This part cools a 2.3 kW servo drive, carries its boards and hangs it on a cabinet panel. x runs forward with the front at 0, y across from the cooling side, z up.
- Panel at x -156: M5 screws at y 7, z 174.5 and y 78, z 5.5, reached from the front.
- Power module 79 x 31 mm at x -54.5, z 68, two M4 screws 70 mm apart. Rectifier 35 x 25 mm at x -35, z 141, one M3. Allow 70 W for both.
- Power board parallel to them, 10.4 mm above their seats: M3 at x -136, z 20 and 166; x -92, z 13 and 169; x -21, z 11 and 169.
- Braking resistor 104 x 30 x 6 mm, 62 W, outside the case, M3 96 mm apart.
- Fan 60 x 60 x 15 mm, M4 on a 50 mm square.
- The leads of fan and resistor go inside with their plugs on, through windows that slit grommets close: 5.7 x 7.3 mm in the base at x -64.1, z 121.5, and 13.5 x 10 mm in the mounting plate at y 63.5, z 20.
- Two M4 earth screws in front; a snap-on cover.
- Room: 100 wide, 200 high, 210 deep. Air 40 °C. 20,000 a year.

Fins, bosses and mounting plate in one piece replace a bracket and its screws, so I die-cast it in A380 and machine only the two seats and the holes.

Thirteen upright fins, 26 mm high, taper from about 3 mm to 1.6 mm for draft. The fan sinks 15 mm into them, so only its guard and screw heads stand out, and 11 mm of fin remains under it. About 0.1 m² of fin at an assumed 30 W/m²K warms by some 23 K at 70 W, and 44 K with the resistor's heat; this needs a test.

The base is 4 mm thick. Seats stand 2 mm above it, so the cutter that mills them clears the base, and bosses reach the board. The plate behind is 10 mm thick, with a 6.5 mm pocket in which the resistor lies below the panel's face. The fins' ends slope, which lets a driver reach the upper panel screw.

The model, in CadQuery:

```python
"""Heat sink."""

import math
import cadquery as cq

STOCK = 0.5
DRIVE_W, DRIVE_H, SINK_L = 85, 180, 156
FIN_H, FIN_T, FIN_DRAFT, BASE_T = 26, 1.6, 1.5, 4
BASE_Y = FIN_H + BASE_T
FIN_X = [-136.5 + 11.25 * k for k in range(6)] + [-69 + 9.75 * k for k in range(7)]
FIN_INSET = (12, 1)  # of the rearmost and the foremost fin from top and bottom
EJECTOR_D = 4.6
EJECTORS = {0: (34, 91, 147), 1: (21, 65, 116, 159), 3: (21, 65, 116, 159), 5: (13, 65, 116, 167), 7: (24, 160), 9: (13, 167), 11: (24, 160), 12: (13, 52, 129, 167)}  # fin: heights
BACK_T, BACK_POCKET, BACK_RIM = 10, 6.5, 3.5  # mounting plate
PANEL_HOLES, PANEL_HOLE_D = [(7, 174.5), (78, 5.5)], 5.5  # for two M5 screws
FRONT_WALL_T, EARTH_PAD = 2.5, (7, 11)
EARTH_SCREWS = [(7, 6), (19, 6)]
FAN, FAN_T, FAN_PITCH, FAN_AT, FAN_BOSS_D = 60, 15, 50, (-47, 97.5), 8
FAN_THREAD, FAN_DRILL = 10, 12
HOOK_X = (-104.5, -35.5)
HOOK_W = 19
NUB_W = 10
NUB_H = 0.7
LEAD_HOLE = (sum(FIN_X[6:8]) / 2, 121.5)
LEAD_WINDOW = (5.7, 7.3)
RESISTOR_HOLE = (63.5, 20)
RESISTOR_WINDOW = (13.5, 10)
SEAT_Y = 32  # milled seats of the power parts
MODULE_AT, MODULE, MODULE_PITCH = (-54.5, 68), (31, 79, 8), 70
BRIDGE_AT, BRIDGE = (-35, 141), (35, 25, 4.6)
RESISTOR_AT = (28, 90)
RESISTOR_PITCH = 96
RESISTOR_X = BACK_POCKET - SINK_L
RESISTOR_THREAD, RESISTOR_DRILL, RESISTOR_BOSS = 5.5, 7.5, 9.5
POWER_Y, BOSS_D, BOSS_THREAD, BOSS_DRILL = 42.4, 7, 7, 9.5  # underside of the power board
POWER_SCREWS = [(-136, 20), (-136, 166)]
STANDOFFS = [(-92, 13), (-92, 169), (-21, 11), (-21, 169)]
WALL = 2


def corners(dx, dy, at=(0, 0)):
    return [(at[0] + i * dx / 2, at[1] + j * dy / 2) for i, j in ((1, 1), (-1, 1), (-1, -1), (1, -1))]


def slope(degrees):
    return math.tan(math.radians(degrees))


def group(solids):
    """Several solids on one workplane, to be joined or cut in one go."""
    return cq.Workplane("XY").newObject(solids)


def block(x, y, z):
    return cq.Solid.makeBox(x[1] - x[0], y[1] - y[0], z[1] - z[0], cq.Vector(x[0], y[0], z[0]))


def rod(d, start, end, d_end=None):
    """A cylinder, or with d_end a cone, from one point to another."""
    start = cq.Vector(*start)
    way = cq.Vector(*end) - start
    if d_end is None:
        return cq.Solid.makeCylinder(d / 2, way.Length, start, way)
    return cq.Solid.makeCone(d / 2, d_end / 2, way.Length, start, way)


def posts(places, d, y0, y1, draft=0):
    """Bosses or holes along y at (x, z) places, d across at y0 and with a draft narrowing toward y1."""
    return [rod(d, (x, y0, z), (x, y1, z), d - 2 * abs(y1 - y0) * slope(draft) if draft else None) for x, z in places]


def wedge(a, b):
    """A solid with flat faces between two outlines of as many corners."""
    sides = [[a[k - 1], a[k], b[k], b[k - 1]] for k in range(len(a))]
    faces = [
        cq.Face.makeFromWires(cq.Wire.makePolygon([cq.Vector(*p) for p in points], close=True))
        for points in (a, b, *sides)
    ]
    return cq.Solid.makeSolid(cq.Shell.makeShell(faces))


def across_y(y, x, z, inset=0):
    return [(x[0] + inset, y, z[0] + inset), (x[1] - inset, y, z[0] + inset), (x[1] - inset, y, z[1] - inset), (x[0] + inset, y, z[1] - inset)]


def span(middle, size):
    return (middle - size / 2, middle + size / 2)


FAN_HOLES = corners(FAN_PITCH, FAN_PITCH, FAN_AT)
MODULE_HOLES = [(MODULE_AT[0], z) for z in span(MODULE_AT[1], MODULE_PITCH)]
RESISTOR_SCREWS = [(RESISTOR_AT[0], z) for z in span(RESISTOR_AT[1], RESISTOR_PITCH)]
SEATS = [(span(at[0], size[0] + 3), span(at[1], size[1] + 3)) for at, size in ((MODULE_AT, MODULE), (BRIDGE_AT, BRIDGE))]


def fin_inset(x):
    return FIN_INSET[0] + (FIN_INSET[1] - FIN_INSET[0]) * (x - FIN_X[0]) / (FIN_X[-1] - FIN_X[0])


def back_pocket():
    field = (
        cq.Sketch()
        .push([(DRIVE_W / 2, DRIVE_H / 2)])
        .rect(DRIVE_W - 2 * BACK_RIM, DRIVE_H - 2 * BACK_RIM - 1)
        .reset()
        .push(PANEL_HOLES)
        .rect(11, 11, mode="s")
        .reset()
        .vertices()
        .fillet(2)
    )
    return cq.Workplane("YZ", origin=(-SINK_L, 0, 0)).placeSketch(field).extrude(BACK_POCKET, taper=4)


def plug_window(plane, size, depth):
    """A cored window that narrows from its mouth on the plane."""
    outline = cq.Sketch().rect(*size).vertices().fillet(1)
    return cq.Workplane(plane).placeSketch(outline).extrude(depth, taper=2)


# mouths of the two windows
LEAD_PLACE = cq.Plane(origin=(LEAD_HOLE[0], FIN_H, LEAD_HOLE[1]), xDir=(1, 0, 0), normal=(0, 1, 0))
RESISTOR_PLACE = cq.Plane(origin=(RESISTOR_X, *RESISTOR_HOLE), xDir=(0, 1, 0), normal=(1, 0, 0))


def heat_sink_casting():
    grow, whole = FIN_H * slope(FIN_DRAFT), (0, DRIVE_H)
    back, lean = -SINK_L + BACK_T, FIN_H * slope(1)
    sink = cq.Workplane(obj=wedge(across_y(FIN_H, (-SINK_L, 0), whole), across_y(BASE_Y, (-SINK_L, 0), (0.05, DRIVE_H - 0.05))))
    for y, top in ((0, lean), (DRIVE_W, 2 * lean)):  # mounting plate
        sink = sink.union(wedge(across_y(FIN_H, (-SINK_L, back + lean), whole), across_y(y, (-SINK_L, back + lean - top), (top, DRIVE_H - top))))
    sink = sink.union(wedge(across_y(FIN_H, (-FRONT_WALL_T - grow, 0), whole), across_y(0, (-FRONT_WALL_T, 0), (lean, DRIVE_H - lean))))
    sink = sink.union(wedge(across_y(FIN_H, (1 - EARTH_PAD[0] - grow, 1), (0, EARTH_PAD[1] + grow)), across_y(0, (1 - EARTH_PAD[0], 1), (lean, EARTH_PAD[1]))))

    fins = []
    for x in FIN_X:
        ends = (fin_inset(x), DRIVE_H - fin_inset(x))
        fins.append(wedge(across_y(FIN_H, span(x, FIN_T), ends, -grow), across_y(0, span(x, FIN_T), ends)))
    ejectors = posts([(FIN_X[k], z) for k, heights in EJECTORS.items() for z in heights], EJECTOR_D + 2 * lean, FIN_H, 0, 1)
    fan = (span(FAN_AT[0], FAN + 0.6), span(FAN_AT[1], FAN + 0.8))
    fan_room = wedge(across_y(FAN_T, *fan), across_y(-1, fan[0], span(FAN_AT[1], FAN + 2)))
    sink = sink.union(group(fins).union(group(ejectors)).cut(fan_room))

    sink = sink.union(group(posts(FAN_HOLES, FAN_BOSS_D + 0.6, FIN_H, FAN_T, 1.6)))
    for x, z in SEATS:
        sink = sink.union(wedge(across_y(BASE_Y, x, z, -0.2), across_y(SEAT_Y + STOCK, x, z)))
    sink = sink.union(group(posts(POWER_SCREWS + STANDOFFS, BOSS_D + 0.7, BASE_Y, POWER_Y, 1.6)))
    sink = sink.union(group([rod(BOSS_D, (RESISTOR_X, *p), (RESISTOR_X + RESISTOR_BOSS, *p)) for p in RESISTOR_SCREWS]))
    sink = sink.cut(plug_window(LEAD_PLACE, LEAD_WINDOW, BASE_T))
    sink = sink.cut(plug_window(RESISTOR_PLACE, RESISTOR_WINDOW, BACK_T - BACK_POCKET + 0.5))

    # notches for the cover's hooks, each round a nub with a lead-in
    for x in HOOK_X:
        for edge, way in ((0, 1), (DRIVE_H, -1)):
            floor = edge + way * WALL
            notch = wedge(
                [(a, FIN_H, z) for a, z in corners(HOOK_W + 0.6, 2 * WALL, (x, edge))],
                [(a, BASE_Y, z) for a, z in corners(HOOK_W + 1, 2 * WALL + 0.4, (x, edge))],
            )
            rise = (floor - way * (NUB_H + 0.2), floor + way * 0.1)
            nub = wedge(*[
                [(x + i * w / 2, y, z) for i, z in ((-1, floor + way), (1, floor + way), (1, top), (-1, top))]
                for y, top, w in zip((FIN_H, BASE_Y - 0.4), rise, (NUB_W, NUB_W - 0.4))
            ])
            sink = sink.cut(cq.Workplane(obj=notch).cut(nub))

    sink = sink.cut(back_pocket())
    return sink.cut(group([rod(PANEL_HOLE_D + 0.9, (-SINK_L, y, z), (back + 1, y, z), PANEL_HOLE_D - 0.1) for y, z in PANEL_HOLES]))


sink = heat_sink_casting()
sink = sink.cut(group([block((x[0] - 1, x[1] + 1), (SEAT_Y, SEAT_Y + 1), (z[0] - 1, z[1] + 1)) for x, z in SEATS]))
sink = sink.cut(group(posts(MODULE_HOLES, 4, SEAT_Y, FIN_H) + posts([BRIDGE_AT], 3, SEAT_Y, FIN_H)))
sink = sink.cut(group([rod(d, (RESISTOR_X, *p), (RESISTOR_X + depth, *p)) for p in RESISTOR_SCREWS for d, depth in ((3, RESISTOR_THREAD), (2.5, RESISTOR_DRILL))]))
bosses = POWER_SCREWS + STANDOFFS
sink = sink.cut(group(posts(bosses, 3, POWER_Y, POWER_Y - BOSS_THREAD) + posts(bosses, 2.5, POWER_Y, POWER_Y - BOSS_DRILL)))
sink = sink.cut(group(posts(FAN_HOLES, 4, FAN_T, FAN_T + FAN_THREAD) + posts(FAN_HOLES, 3.3, FAN_T, FAN_T + FAN_DRILL)))
sink = sink.cut(group([rod(4, (1, y, z), (-EARTH_PAD[0], y, z)) for y, z in EARTH_SCREWS]))

result = sink
```
